Three of these gears run between an 18-tooth sun and a fixed 108-tooth ring, each on its own pin. Take the pin's axis as datum: the sun's axis is 19.57 mm away, and the next planet's pin 33.9 mm. Teeth are normal module 0.6, 20° pressure angle, 15° helix; the ring is right-handed and the sun left-handed. Each gear may lose 0.025 mm of tooth thickness for backlash. The pin is 8 mm. Two needle cages, 8 x 11 x 8, run on it with a 2 mm spacer between them, and the needles roll directly in the gear. Hardened washers, 21 mm across, stand 18.3 mm apart at its two faces. At peak each mesh pushes with 307 N, so the pin takes 613 N; the gear turns at 1,505 rpm on it. It runs in grease, and it is slid into the ring endwise. We can't grind flanks or nitride. We need 1,800 a year.

The tooth count follows from the other two gears: (108 - 18)/2 = 45, right-handed to suit both. Tips come to 29.15 mm, which leaves 4.7 mm to the next planet.

At the sun, contact pressure reaches about 670 MPa, and the bore is a needle raceway, so the gear needs a hard skin. I use 16MnCr5, turned, hobbed and case-hardened to 62 HRC. The body is small and solid, with 7.7 mm between bore and tooth root, so it should distort little; that matters because the flanks stay as hobbed.

The bore is ground to 11.024 mm after hardening, and so are both faces, which run on the washers. A width of 18 mm holds both cages and the spacer exactly and leaves 0.3 mm of end play. The teeth have 0.8 mm chamfers at both ends, which lead them into the ring.

The model, in FreeCAD:

```python
"""Planet."""

import math
import FreeCAD as App
import Part
from FreeCAD import Vector

TIGHT, FLOAT = 0.012, 0.012  # on diameter: the m6 pin's oversize; the needles' play
BREAK = 0.3
NEEDLE_CAGE = (8, 11, 8)
MODULE, HELIX, PRESSURE_ANGLE, BACKLASH = 0.6, 15, 20, 0.025
ADDENDUM, DEDENDUM = MODULE, 1.25 * MODULE
PLANET_TEETH = 45
FACE_MODULE = MODULE / math.cos(math.radians(HELIX))
PLANET_W = 18
PLANET_TIP = FACE_MODULE * PLANET_TEETH + 2 * ADDENDUM
TOOTH_LEAD_IN = 0.8
PLANET_BORE = NEEDLE_CAGE[1] + TIGHT + FLOAT


def polar(radius, angle):
    return radius * math.cos(math.radians(angle)), radius * math.sin(math.radians(angle))


def half_section(bore, tip, width):
    """The half section of a turned piece, with its edges broken."""
    inner, outer = bore / 2, tip / 2
    points = [
        (inner + BREAK, 0),
        (outer - TOOTH_LEAD_IN, 0),
        (outer, TOOTH_LEAD_IN),
        (outer, width - TOOTH_LEAD_IN),
        (outer - TOOTH_LEAD_IN, width),
        (inner + BREAK, width),
        (inner, width - BREAK),
        (inner, BREAK),
    ]
    return Part.Face(Part.makePolygon([Vector(r, 0, z) for r, z in points + points[:1]]))


def lead(teeth):
    return math.pi * FACE_MODULE * teeth / math.tan(math.radians(HELIX))


def twist(teeth, length):
    return 360 * length / lead(teeth)


def half_tooth(teeth, radius, thinned):
    """Half the angle that an involute tooth spans at this radius."""
    pitch_d = FACE_MODULE * teeth
    at_pitch = math.atan(math.tan(math.radians(PRESSURE_ANGLE)) / math.cos(math.radians(HELIX)))
    here = math.acos(min(1, pitch_d / 2 * math.cos(at_pitch) / radius))
    return math.degrees((math.pi * FACE_MODULE / 2 - thinned) / pitch_d + math.tan(at_pitch) - at_pitch - math.tan(here) + here)


def spline(points):
    curve = Part.BSplineCurve()
    curve.interpolate(points)
    return curve.toShape()


def helical_teeth(teeth, start, end, tip=ADDENDUM, root=DEDENDUM, thinned=BACKLASH):
    """A solid helical gear; at z = 0 a tooth lies on +x."""
    pitch_r, edges = FACE_MODULE * teeth / 2, []
    flank = [(r, half_tooth(teeth, r, thinned)) for r in (pitch_r - root, pitch_r - root / 2, pitch_r, pitch_r + tip)]
    next_tooth = App.Rotation(Vector(0, 0, 1), 360 / teeth)
    for k in range(teeth):
        middle = 360 * k / teeth + twist(teeth, start)
        rising = [Vector(*polar(r, middle - half), start) for r, half in flank]
        falling = [Vector(*polar(r, middle + half), start) for r, half in flank[::-1]]
        edges += [spline(rising), Part.makeLine(rising[-1], falling[0]),
                  spline(falling), Part.makeLine(falling[-1], next_tooth.multVec(rising[0]))]

    spine = Part.Wire([Part.makeLine(Vector(0, 0, start), Vector(0, 0, end))])
    helix = Part.makeHelix(lead(teeth), end - start, 1)
    helix.translate(Vector(0, 0, start))
    sweep = Part.BRepOffsetAPI.MakePipeShell(spine)
    sweep.setAuxiliarySpine(helix, True, 0)
    sweep.add(Part.Wire(edges))
    sweep.build()
    sweep.makeSolid()
    return sweep.shape()


blank = half_section(PLANET_BORE, PLANET_TIP, PLANET_W).revolve(Vector(0, 0, 0), Vector(0, 0, 1), 360)
planet = blank.common(helical_teeth(PLANET_TEETH, -1, PLANET_W + 1, tip=ADDENDUM + 0.1))

result = planet
Part.show(result)
```
